In a server case, a sliding arm presses each heavy expansion card down from a crossbar above it, and this part holds the arm in the crossbar and guides it. The crossbar is 1.2 mm sheet with windows 16 wide and 46 long, 20.32 apart, and any two neighbours may be used. The arm is 12.4 wide and 6.5 deep and slides on a slope of 20 degrees, rising to the rear; its upper face passes 8 below the crossbar's top at 11 behind the window's front edge, where an M4 thumb screw with a 13 mm high head clamps it from above. The case's cover lies 8.8 above the crossbar. Four go into each of 3,000 cases, 12,000 a year, and they must fit without tools.

A sloping guide that snaps into sheet metal, 12,000 times a year, is a job for injection moulding. PC-ABS is tough enough for snap hooks.

Two cheeks, 1.25 to 1.4 thick with their draft, stand 12.8 apart and guide the arm with 0.2 on each side. A web 2 thick joins them at the lower end, and the screw clamps the arm against it. Because the web sits below the crossbar, the screw's head ends 1.4 under the cover.

Ledges 1.5 thick rest on the crossbar and barbs catch 0.45 under it. For the tallest cards the arm stands between the upper barbs and keeps them from bending in; with the arm lower, the cheeks' own stiffness must hold them, which is to be tested. The lower barbs, which take the card's upward push, lie above the arm and have only that stiffness wherever it stands; they are to be tested too. Ledges and barbs are staggered along the length, so the mould opens without slides. Over the ledges the seat is 19.6 wide, so neighbouring windows can both be used.

The part in CadQuery (millimetres):

```python
"""Holder seat. Snaps into a window of the crossbar. y runs up the slope; the arm slides on z = 0."""

from math import cos, radians, sin, tan
import cadquery as cq

T = 1.2                                   # the crossbar's sheet
BAR_Z = 166
WINDOW_W = 16
HOLDER_Z = 158
SLOPE = 20
SEAT_WEB = 2
HOLDER_ARM = (12.4, 6.5, -39, 34)
SEAT_LEDGES, SEAT_BARBS, WEB_END = ((1, 18), (28.5, 33)), ((-7, -2), (21, 26)), 12      # along the slope
SIDES = (1, -1)


def seat_height(z, y):
    """The height of a level plane of the chassis, seen from a holder's sloping frame."""
    return (z - HOLDER_Z - y * sin(radians(SLOPE))) / cos(radians(SLOPE))


half = WINDOW_W / 2
arm_gap = HOLDER_ARM[0] + 0.4

seat = cq.Workplane("XY", origin=(0, 13.7, 13)).rect(WINDOW_W - 0.2, 42.2).extrude(-18.5, taper=0.6)
for z, amount in ((SEAT_WEB, 12), (0, -6)):
    seat = seat.cut(cq.Workplane("XY", origin=(0, 0, z)).rect(arm_gap, 90).extrude(amount, taper=-0.6))
seat = seat.cut(
    cq.Workplane("XY", origin=(0, WEB_END, 0))
    .box(arm_gap, 45 - WEB_END, SEAT_WEB, centered=(True, False, False))
)

# level top
top_level = BAR_Z + 1.5
seat = seat.cut(
    cq.Workplane("YZ")
    .polyline([(-20, seat_height(top_level, -20)), (50, seat_height(top_level, 50)), (50, 40), (-20, 40)])
    .close()
    .extrude(20, both=True)
)

for s in SIDES:
    for a, b in SEAT_LEDGES:
        ledge = [(y, seat_height(z, y)) for y, z in ((a, BAR_Z), (b, BAR_Z), (b, BAR_Z + 1.5), (a, BAR_Z + 1.5))]
        seat = seat.union(
            cq.Workplane("YZ", origin=(s * (half - 1), 0, 0)).polyline(ledge).close().extrude(s * 2.8)
        )
    for a, b in SEAT_BARBS:      # on free stretches of the cheeks; the arm, when set high, keeps the upper pair out
        top, z = (seat_height(level, a) for level in (BAR_Z + 1.5, BAR_Z - T - 0.1))
        profile = ((-0.6, top), (-0.1, top), (-0.1, z), (0.45, z), (0.45, z - 0.4), (-0.6, z - 3))
        barb = cq.Wire.makePolygon([cq.Vector(s * (half + x), a, h) for x, h in profile], close=True)
        along = cq.Vector(0, b - a, -(b - a) * tan(radians(SLOPE)))
        seat = seat.union(cq.Workplane(obj=cq.Solid.extrudeLinear(barb, [], along)))

seat = seat.cut(cq.Workplane("XY").circle(4.4 / 2).extrude(SEAT_WEB))

result = seat
```
